A motor's power leads come up through a plate and must turn forward into a receptacle. Design the box that turns them. Datum: foot face z 0, receptacle face y 0, y rearward.

- Plate: opening 41 x 44 centred at y 29.5, with a gasket 54 mm square sunk round it, 0.2 mm proud; M4 threads at x ±31, y 5 and 60; 7 mm screw heads, 1 mm proud, at x ±38, y 17.5 and 53.5.
- Receptacle: axis at z 27, flange 50.8 square on a 1 mm gasket, M3 x 8 screws on a 39.7 mm square, rear barrel 41.3 mm, entering 5.2 mm.
- Lid: flat flange 50 x 66 mm on a 1 mm gasket with a 31 x 52 opening. Its plane starts at y 6.5, z 52.5 and falls 40° rearward. M3 screws at x ±20.5, 37 mm down the slope.

Four 5.4 mm leads and four thin ones; their contacts are pushed in from behind. Coolant jets, hot motor. 3,000 yearly.

The contacts go in from behind, so the box is open along the whole slope under the lid. It is die-cast in A380. The inside narrows upward by 1.3° a side, so one core forms it and draws out through the foot.

Three faces seal and are milled flat: foot, front and slanted seam. The side walls are about 5 mm thick. The front hole is 42 mm for the barrel and goes on at 37 mm.

The lid's gasket needs support all round. At the top the front wall alone is too thin for that, so it thickens inward to y 10.8 as a ledge. Two pillars in the sides take the lid's M3 threads, 7.5 mm deep.

The foot is 7 mm thick and some 72 mm wide, with four 4.5 mm holes. Its edges are notched where the plate's screw heads stand proud.

The part in FreeCAD (millimetres):

```python
"""Elbow."""

import math

import FreeCAD as App
import Part
from FreeCAD import Vector

STOCK = 0.5
PITCH = {2.5: 0.45, 3: 0.5, 4: 0.7, 5: 0.8, 6: 1, 8: 1.25, 10: 1.5}
TAP_DRILL = {2.5: 2.05, 3: 2.5, 4: 3.3, 5: 4.2, 6: 5, 8: 6.8, 10: 8.5}
CLEARANCE = {2.5: 2.9, 3: 3.4, 4: 4.5, 5: 5.5, 8: 9}
GROOVES = (38, 48.5, 58)
POWER_HOLES = 39.7
POWER_HOLE_D = 42
POWER_WAY_D = 37
BASE_SCREW_X = GROOVES[0]
BASE_SCREW_Y = (17.5, 53.5)
FOOT_W, FOOT_L, FOOT_T, FOOT_SCREW_X, FOOT_SCREW_Y = 72, 65, 7, 31, (5, 60)
ELBOW_W, ELBOW_L, ELBOW_H, ELBOW_FRONT_T, ELBOW_WALL = 50, 57, 52.5, 6.5, 5
SEAM_ANGLE, POWER_H = 40, 27
POWER_HOLE_L, POWER_WAY_L = ELBOW_FRONT_T + 2, ELBOW_FRONT_T + 5  # the receptacle's hole breaks right through the drafted wall
LEDGE_Y, LEDGE_Z = 10.8, (44, 46.5)  # inside the front wall: it carries the upper side of the lid's gasket
SEAM_L = (ELBOW_L - ELBOW_FRONT_T) / math.cos(math.radians(SEAM_ANGLE))
LID_SCREW_X = 20.5
LID_SCREW_Y = 37
UP = Vector(0, 0, 1)
SEAM = App.Placement(Vector(0, ELBOW_FRONT_T, ELBOW_H), App.Rotation(Vector(1, 0, 0), -SEAM_ANGLE))


def tan(angle):
    return math.tan(math.radians(angle))


def square(pitch):
    return [(i * pitch / 2, j * pitch / 2) for i, j in ((1, 1), (-1, 1), (-1, -1), (1, -1))]


def tapped(at, along, size, length, depth=None):
    depth = depth or length + 3 * PITCH[size]
    holes = []
    for p in at:
        holes.append(Part.makeCylinder(size / 2, length, p, along))
        holes.append(Part.makeCylinder(TAP_DRILL[size] / 2, depth, p, along))
    return holes


def plain(at, along, d, depth):
    return [Part.makeCylinder(d / 2, depth, p, along) for p in at]


FOOT_HOLES = plain([Vector(s * FOOT_SCREW_X, y, 0) for s in (1, -1) for y in FOOT_SCREW_Y], UP, CLEARANCE[4], FOOT_T)
POWER_THREADS = tapped([Vector(x, 0, POWER_H + z) for x, z in square(POWER_HOLES)], Vector(0, 1, 0), 3, 5, 6)
LID_SCREWS = [SEAM.multVec(Vector(s * LID_SCREW_X, LID_SCREW_Y, 0)) for s in (1, -1)]
LID_THREADS = tapped(LID_SCREWS, SEAM.Rotation.multVec(Vector(0, 0, -1)), 3, 7.5)


def rounded_plate(width, length, radius, at):
    """The outline of a plate with rounded corners, centred on a point."""
    x, y = width / 2 - radius, length / 2 - radius
    corners = [(x, y), (-x, y), (-x, -y), (x, -y)]
    arcs = [Part.makeCircle(radius, at + Vector(cx, cy, 0), UP, 90 * i, 90 * (i + 1))
            for i, (cx, cy) in enumerate(corners)]
    edges = []
    for i, arc in enumerate(arcs):
        edges += [Part.makeLine(arcs[i - 1].Vertexes[-1].Point, arc.Vertexes[0].Point), arc]
    return Part.Wire(edges)


def drafted(width, length, radius, at, height, draft):
    """A boss or core that rises from a rounded plate and narrows as it goes."""
    inset = height * tan(draft)
    bottom = rounded_plate(width, length, radius, at)
    top = rounded_plate(width - 2 * inset, length - 2 * inset, radius - inset, at + Vector(0, 0, height))
    return Part.makeLoft([bottom, top], True, True)


def elbow_room():
    """The passage for the leads, with the ledge and the two pillars that take the lid's gasket and screws."""
    length = ELBOW_L - ELBOW_FRONT_T - ELBOW_WALL + 1
    room = drafted(ELBOW_W - 2 * ELBOW_WALL + 1, length, 5.5,
                   Vector(0, ELBOW_FRONT_T - 0.5 + length / 2, -STOCK), ELBOW_H + 2, 1.3)
    for p in LID_SCREWS:
        at = Vector(math.copysign(abs(p.x) + 2, p.x), p.y - 2.5, -STOCK)
        room = room.cut(drafted(10, 11, 3, at, ELBOW_H + 2, -1.3))
    points = [(ELBOW_FRONT_T - 1, LEDGE_Z[0]), (LEDGE_Y, LEDGE_Z[1]),
              (LEDGE_Y + 0.3, ELBOW_H + 3), (ELBOW_FRONT_T - 1, ELBOW_H + 3)]
    profile = Part.makePolygon([Vector(-ELBOW_W, y, z) for y, z in points + points[:1]])
    ledge = Part.Face(profile).extrude(Vector(2 * ELBOW_W, 0, 0))
    corner = [e for e in ledge.Edges
              if e.CenterOfMass.distanceToPoint(Vector(0, LEDGE_Y, LEDGE_Z[1])) < 0.01]
    return room.cut(ledge.makeFillet(1, corner))


def elbow_casting():
    front = -STOCK - ELBOW_H * tan(1)
    casting = drafted(ELBOW_W + 1.6, ELBOW_L - front + 0.3, 2.5,
                      Vector(0, (ELBOW_L + 0.3 + front) / 2, -STOCK), ELBOW_H + STOCK, 1)
    above_seam = Part.makeBox(2 * ELBOW_W, 2 * SEAM_L + 4, ELBOW_H, Vector(-ELBOW_W, -SEAM_L - 2, 0))
    casting = casting.cut(above_seam.transformed(SEAM.toMatrix()))
    foot = drafted(FOOT_W, FOOT_L, 5, Vector(0, FOOT_L / 2 + 0.2, -STOCK), FOOT_T + STOCK, 2)
    # room for the heads of the base's screws
    foot = foot.cut([Part.makeCone(4, 4.4, FOOT_T + STOCK, Vector(s * BASE_SCREW_X, y, -STOCK))
                     for s in (1, -1) for y in BASE_SCREW_Y])
    return casting.fuse(foot).removeSplitter()


# the bottom and the front are machined flat
elbow = elbow_casting().common(Part.makeBox(2 * ELBOW_W, 2 * ELBOW_L, 2 * ELBOW_H, Vector(-ELBOW_W, 0, 0)))
elbow = elbow.cut(elbow_room())
for d, depth in ((POWER_HOLE_D, POWER_HOLE_L), (POWER_WAY_D, POWER_WAY_L)):
    elbow = elbow.cut(Part.makeCylinder(d / 2, depth, Vector(0, 0, POWER_H), Vector(0, 1, 0)))
elbow = elbow.cut(FOOT_HOLES + POWER_THREADS + LID_THREADS)

result = elbow.removeSplitter()
Part.show(result)
```
